A floor-standing rack for hobby horses needs 1,000 uprights a year, two to a rack, each carrying up to 90 N in a dry child's room where children lean in over the top front corner. Measured from the upright's bottom front corner, two 6 mm shelves lie centred at heights of 53 and 333 mm, each with 30 mm wide tabs centred 38 and 198 mm back that must slip through easily; at the same two heights come 30 mm high tabs of a 6 mm back panel, centred 241 mm back, and the ends of two 6 mm rails, 30 mm high and centred 11 mm back, which must all sit without rattling. The back panel's top is at 400 mm, keys across the tabs outside leave 6.1 mm for the upright, and it may reach 270 mm back and 450 mm up, on floors that are not quite flat.

The keys leave 6.1 mm, so this is 6 mm plywood. It is laser-cut, since everything it needs is a through-slot. As a flat piece it can be turned over, so one outline serves left and right.

The panel is 250 x 400 mm, level with the back at the top. That leaves 5.9 mm of wood behind the back's slots and 7.9 mm in front of the rails' slots, so all of them are closed.

The shelf slots are 30.2 x 6.2 mm, which gives 0.2 mm of play. The four upright slots are 30.4 mm long, with a rib of 1 mm radius at each end. The ribs leave 29.9 mm, so they grip a 30 mm tab by its cut edges whatever the sheet's thickness.

A 50 mm radius takes away the corner that children lean over. Underneath, a relief 180 mm long and 10 mm high leaves two 35 mm feet, so a bump in the floor between them doesn't make the rack rock.

The model, in CadQuery:

```python
"""Side. X runs back from the front edge, Y up from the floor."""

import cadquery as cq

PLY = 6
PLAY = 0.2  # in slots
GRIP = 0.1  # interference of ribs on the back's tabs and the rails' ends
RIB = 1  # radius of a crush rib
DEPTH = 250
HEIGHT = 400
TAB = 30  # width of the tabs of shelves and back
SIDE_ROUND = 50
FOOT, RELIEF = 35, 10  # the rear foot is like the front one
BACK_Y = 241
LOWER_Z, SHELF_PITCH = 53, 280
UPPER_Z = LOWER_Z + SHELF_PITCH
SHELF_ZS = (LOWER_Z, UPPER_Z)
LOCK_YS = (38, 198)  # the shelves' tabs
RAIL_Y, RAIL_HEIGHT = 11, 30


def ribbed_slot(length):
    """Slot along X with a crush rib at each end: it grips a tab's cut edges, whatever the sheet's thickness."""
    ribs = (
        cq.Workplane("XY")
        .rarray(length - GRIP + 2 * RIB, 1, 2, 1)
        .circle(RIB)
        .extrude(PLY, both=True)
    )
    return cq.Workplane("XY").box(length + 2 * PLAY, PLY + PLAY, PLY).cut(ribs)


side = (
    cq.Workplane("XY")
    .rect(DEPTH, HEIGHT, centered=False)
    .extrude(PLY / 2, both=True)
    .edges("|Z and <X and >Y")
    .fillet(SIDE_ROUND)
    .moveTo(DEPTH / 2, 0)
    .slot2D(DEPTH - 2 * FOOT, 2 * RELIEF)
    .cutThruAll()
    .pushPoints([(y, z) for y in LOCK_YS for z in SHELF_ZS])
    .rect(TAB + PLAY, PLY + PLAY)
    .cutThruAll()
)

back_slot = ribbed_slot(TAB).rotate((0, 0, 0), (0, 0, 1), 90)
rail_slot = ribbed_slot(RAIL_HEIGHT).rotate((0, 0, 0), (0, 0, 1), 90)
for z in SHELF_ZS:
    side = side.cut(back_slot.translate((BACK_Y, z, 0)))
    side = side.cut(rail_slot.translate((RAIL_Y, z, 0)))

result = side
```
